- Keeps water spilt at a filler from running into a robot's shell.
- Datum: top face of a tank's lid, z = 0. An oblong window with round ends, 22.6 x 12.4 mm, stands up from it.
- The window passes a hole of 22.9 x 12.7 mm in the cover. Round the hole, the cover's inside has a recess of 29.0 x 18.8 mm, whose face lies at z 0.65.
- Two small screws to one side draw lid and cover together, so the closing force is low.
- It is fitted to the lid before the tank goes into the cover, and must not shift.
- Splashes of water and detergent, no pressure.
- 120,000 a year.

With little closing force and no pressure to hold, soft foam seals better here than solid rubber, which would push the lid away from its screws. Closed cells keep it from soaking up water.

The ring is 1 mm thick. In the 0.65 mm gap it is squeezed by 35 percent, enough to take up unevenness in both mouldings.

Its inside follows the window at 22.6 x 12.4 mm, so the window itself places it. It is 3 mm wide, which makes the outside 28.6 x 18.4 mm and leaves 0.2 mm to the edge of the recess.

Flat foam with an adhesive back is cut on a steel-rule die. The adhesive holds the ring on the lid while the tank is lifted into the cover.

The model, in build123d:

```python
"""Fill gasket."""

from build123d import *

SIGHT_L, SIGHT_W = 22.6, 12.4  # the window on the tank's lid
FILL_GASKET_W = 3
FILL_GASKET_T = 1
CUT = Mode.SUBTRACT


def sight(grow, height):
    """The window's oblong, larger by grow all round. The origin is the centre of one round end, on the lid's top face."""
    with BuildPart() as part:
        with BuildSketch():
            with Locations(((SIGHT_L - SIGHT_W) / 2, 0)):
                SlotOverall(SIGHT_L + 2 * grow, SIGHT_W + 2 * grow)
        extrude(amount=height)
    return part.part


with BuildPart() as part:
    add(sight(FILL_GASKET_W, FILL_GASKET_T))
    add(sight(0, FILL_GASKET_T), mode=CUT)

result = part.part
```
